This foot ends the soft leg of a tank walker; 40 a year, left and right alike. Datum: z from the leg's lower end, y back from the muscle anchor's front face.

- Leg: a strip 4 wide, 0.5 thick, front face at y 2.8. The foot must stop its end at z 0 and back it up to z 4.6. A plate 0.7 thick clamps it from behind, with 0.8 pegs at z 0.95 and 3.4 whose pitch may be 0.22 out.
- Anchor: 4 wide, 2.2 high, 2 deep, centre at z 2.9, entered from the front. It pulls up with 2 mN.
- Soft block under the anchor: 1.9 high, to be squeezed to 1.8. Its front is at y 0.1, and the lower peg runs on 0.8 into its back. Its lower front edge has a notch 2.6 by 0.5 by 0.4 to keep it in.
- Ballast: 1 mm wire, 4.5 long, low and forward.
- Floor: z -4.6.

The walker leans 9° forward and the leg swings from 5° back to 15° forward. Warm culture medium; no resin may leach.

Leaning and swinging, the foot meets the floor at changing angles, so the sole is an arc: radius 3.8 mm over 150°, centred level with the deck's underside. It rolls without changing the height of that centre.

The 0.8 mm deck stops the strip's end, and a 0.8 mm wall backs it. A 0.6 mm lip at the top takes the anchor's pull. Between deck and lip is 4.0 mm, which squeezes the soft block to 1.8 mm, and a rib on the deck fills its notch.

The peg holes are 1.1 mm, the lower one a slot 1.4 mm long. Together they take up 0.15 + 0.3 = 0.45 mm of pitch error, twice the scatter; adhesive fills the rest. A boss in the toe is bored 1.2 mm for the wire and its adhesive.

It is printed in resin on its side, so the sole needs no support and the bore stands upright, then sealed with parylene C except where bonded. The sole hangs from its heel, so it must not be used as a handle.

The part in FreeCAD (millimetres):

```python
"""Foot. A rocker sole with a bored toe, under a deck with the lower anchor's seat. Origin: the deck's lower front edge, so z here is 0.8 more than in the brief."""

import math
import FreeCAD as App
import Part
from FreeCAD import Vector

LEG_W = 4  # strips, anchors and feet
WALL = 0.8  # of the feet
LIP = 0.6  # of each anchor's seat, on the side toward which the muscle pulls
MOUTH = 0.1  # chamfer on the mouths of the peg holes
BOND = 0.2  # room for adhesive round a weight, on its diameter
ANCHOR_D = 2
ANCHOR_H = 2.2
SOLE_R = 3.8
SOLE_Y = 1.2  # the sole's centre, level with the deck's underside
SOLE_ARC = 150
TOE_R = 1.3
TOE_OUT = 2.4  # from the sole's centre
TOE_ANGLE = 130  # round the sole from the heel
TOE_Y = SOLE_Y + TOE_OUT * math.cos(math.radians(TOE_ANGLE))
TOE_Z = -TOE_OUT * math.sin(math.radians(TOE_ANGLE))
PACKER_GAP = 1.8
PACKER_H = 1.9  # free height: squeezed 5% under the anchor
BULGE = 0.1  # room for that at its front and sides
RIB_L = 2.6  # on the deck, let into the packer's front: it keeps the packer in when the anchor is drawn
RIB_D = 0.5
RIB_H = 0.4
LOWER_Z = WALL + PACKER_GAP + ANCHOR_H / 2
FOOT_TOP = LOWER_Z + ANCHOR_H / 2 + LIP
WEIGHT_D = 1
STRIP_Y = ANCHOR_D + WALL  # front face
PEG_D = 0.8
PEG_ROOM = 0.3  # on the diameter, filled with adhesive: both pegs go in freely, and the deck locates the foot
PEG_HOLE = PEG_D + PEG_ROOM
PEG_SLOT = 1.4  # length of the lower hole, along the line of the pegs
PEGS = [(0, WALL + PACKER_H / 2), (0, LOWER_Z + 0.5)]


def sole_point(radius, angle):
    a = math.radians(angle)
    return Vector(-LEG_W / 2, SOLE_Y + radius * math.cos(a), -radius * math.sin(a))


# sole
outer = [sole_point(SOLE_R, a) for a in (0, SOLE_ARC / 2, SOLE_ARC)]
inner = [sole_point(SOLE_R - WALL, a) for a in (SOLE_ARC, SOLE_ARC / 2, 0)]
profile = Part.Wire([
    Part.Arc(*outer).toShape(),
    Part.LineSegment(outer[2], inner[0]).toShape(),
    Part.Arc(*inner).toShape(),
    Part.LineSegment(inner[2], outer[0]).toShape(),
])
sole = Part.Face(profile).extrude(Vector(LEG_W, 0, 0))

# toe, bored for the weight
toe_start = Vector(-LEG_W / 2, TOE_Y, TOE_Z)
toe = Part.makeCylinder(TOE_R, LEG_W, toe_start, Vector(1, 0, 0))
bore = Part.makeCylinder((WEIGHT_D + BOND) / 2, LEG_W, toe_start, Vector(1, 0, 0))
foot = sole.fuse(toe).removeSplitter().cut(bore)

# deck, back wall and lip
seat_top = WALL + PACKER_GAP + ANCHOR_H
points = [
    (0, 0),
    (SOLE_Y + SOLE_R, 0),
    (SOLE_Y + SOLE_R, WALL),
    (STRIP_Y, WALL),
    (STRIP_Y, FOOT_TOP),
    (0, FOOT_TOP),
    (0, seat_top),
    (ANCHOR_D, seat_top),
    (ANCHOR_D, WALL),
    (0, WALL),
    (0, 0),
]
profile = Part.makePolygon([Vector(-LEG_W / 2, y, z) for y, z in points])
deck = Part.Face(profile).extrude(Vector(LEG_W, 0, 0))

# rib that keys the packer
rib = Part.makeBox(RIB_L, RIB_D, RIB_H, Vector(-RIB_L / 2, BULGE, WALL))
foot = foot.multiFuse([deck, rib]).removeSplitter()

# a slot and a hole for the backing plate's pegs
r = PEG_HOLE / 2
x, z = PEGS[0]
low = z - PEG_SLOT / 2 + r
high = z + PEG_SLOT / 2 - r
profile = Part.Wire([
    Part.LineSegment(Vector(x + r, STRIP_Y, low), Vector(x + r, STRIP_Y, high)).toShape(),
    Part.Arc(
        Vector(x + r, STRIP_Y, high), Vector(x, STRIP_Y, high + r), Vector(x - r, STRIP_Y, high)
    ).toShape(),
    Part.LineSegment(Vector(x - r, STRIP_Y, high), Vector(x - r, STRIP_Y, low)).toShape(),
    Part.Arc(
        Vector(x - r, STRIP_Y, low), Vector(x, STRIP_Y, low - r), Vector(x + r, STRIP_Y, low)
    ).toShape(),
])
slot = Part.Face(profile).extrude(Vector(0, -WALL, 0))
x, z = PEGS[1]
hole = Part.makeCylinder(r, WALL, Vector(x, STRIP_Y, z), Vector(0, -1, 0))
foot = foot.cut(slot).cut(hole)
mouths = [
    e for e in foot.Edges
    if e.BoundBox.YMin > STRIP_Y - 0.01
    and e.BoundBox.XMin > -PEG_HOLE
    and e.BoundBox.XMax < PEG_HOLE
]
foot = foot.makeChamfer(MOUTH, mouths)

result = foot
Part.show(result)
```
